- Connects a guided air cylinder to the two hangers of a guard bar, which it raises and lowers by 80 mm.
- Datum: the middle of the cylinder's moving plate, 44 x 110 mm, which lies flat under this part.
- Cylinder: two M8 screws on the plate's long centre line, 20 mm either side of the middle.
- Hangers: round bars of 16 mm, tapped M8, 60 mm to one side of that line and 230 mm either side of the middle. Their tops are level with the plate.
- The cylinder pushes or pulls with up to 440 N; the guard bar, 900 mm long and centred between the hangers, may jam.
- It rides on a robot's head, so mass counts against payload.
- 800 a year.

All four fixings lie in one plane, so a flat plate does the job: 10 mm 6061-T6, laser-cut and anodised. The hangers sit to one side of the cylinder, which gives a shallow bow shape. It is about 100 mm wide over the moving plate and narrows to arms of some 45 mm toward the hangers, because the bending falls off in that direction.

If the guard bar jams in the middle, each hanger takes 220 N. A jam at one end, 450 mm from the middle, is worse: the nearer hanger takes 440 x (450 + 230) / 460 = 650 N, and the other 210 N the opposite way. The weakest section is 110 mm from the hanger, where one of the seven 18 mm holes leaves about 28 mm of width: 650 x 110 / (28 x 10² / 6) = 153 MPa. This alloy yields at about 240 MPa, so the plate survives such a jam with a factor of about 1.6. An ordinary stroke moves only the guard bar and its hangers, some 3 kg, and leaves ample room for repeated strokes.

The four screw holes are 9 mm. Their play lets the hangers settle in line with the guides before tightening.

The model, in FreeCAD:

```python
"""Lift bar."""

import FreeCAD as App
import Part
from FreeCAD import Vector
import math

CLEAR = {3: 3.4, 4: 4.5, 5: 5.5, 6: 6.6, 8: 9, 10: 11, 12: 13.5, 16: 17.5, 20: 22, 24: 26}
GUARD_OUT = 60
LIFT_BAR_T = 10
HANGER_Y = 230
YOKE_SCREWS = [(0, -20), (0, 20)]


def outline(points):
    """A polygon of (x, y, fillet) corners."""
    corners = [Vector(x, y, 0) for x, y, radius in points]
    arcs = []
    for i, (x, y, radius) in enumerate(points):
        corner = corners[i]
        before = (corners[i - 1] - corner).normalize()
        after = (corners[(i + 1) % len(corners)] - corner).normalize()
        half_angle = before.getAngle(after) / 2
        reach = radius / math.tan(half_angle)
        middle = (before + after).normalize() * (radius / math.sin(half_angle) - radius)
        arcs.append((corner + before * reach, corner + middle, corner + after * reach))
    edges = []
    for i, (start, middle, end) in enumerate(arcs):
        edges.append(Part.LineSegment(arcs[i - 1][2], start).toShape())
        edges.append(Part.Arc(start, middle, end).toShape())
    return Part.Face(Part.Wire(edges))


def rods(d, z0, z1, spots):
    return [Part.makeCylinder(d / 2, z1 - z0, Vector(x, y, z0)) for x, y in spots]


HANGERS = [(GUARD_OUT, -HANGER_Y), (GUARD_OUT, HANGER_Y)]


def lift_bar():
    half = [(GUARD_OUT + 16, HANGER_Y + 18, 8), (GUARD_OUT - 24, HANGER_Y + 18, 8), (GUARD_OUT - 30, 110, 30), (-25, 58, 10)]
    bar = outline(half + [(x, -y, r) for x, y, r in half[::-1]]).extrude(Vector(0, 0, LIFT_BAR_T))
    holes = rods(18, -1, LIFT_BAR_T + 1, [(GUARD_OUT - 7, y) for y in range(-180, 181, 60)])
    holes += rods(CLEAR[8], -1, LIFT_BAR_T + 1, HANGERS + YOKE_SCREWS)
    return bar.cut(holes)


result = lift_bar()
Part.show(result)
```
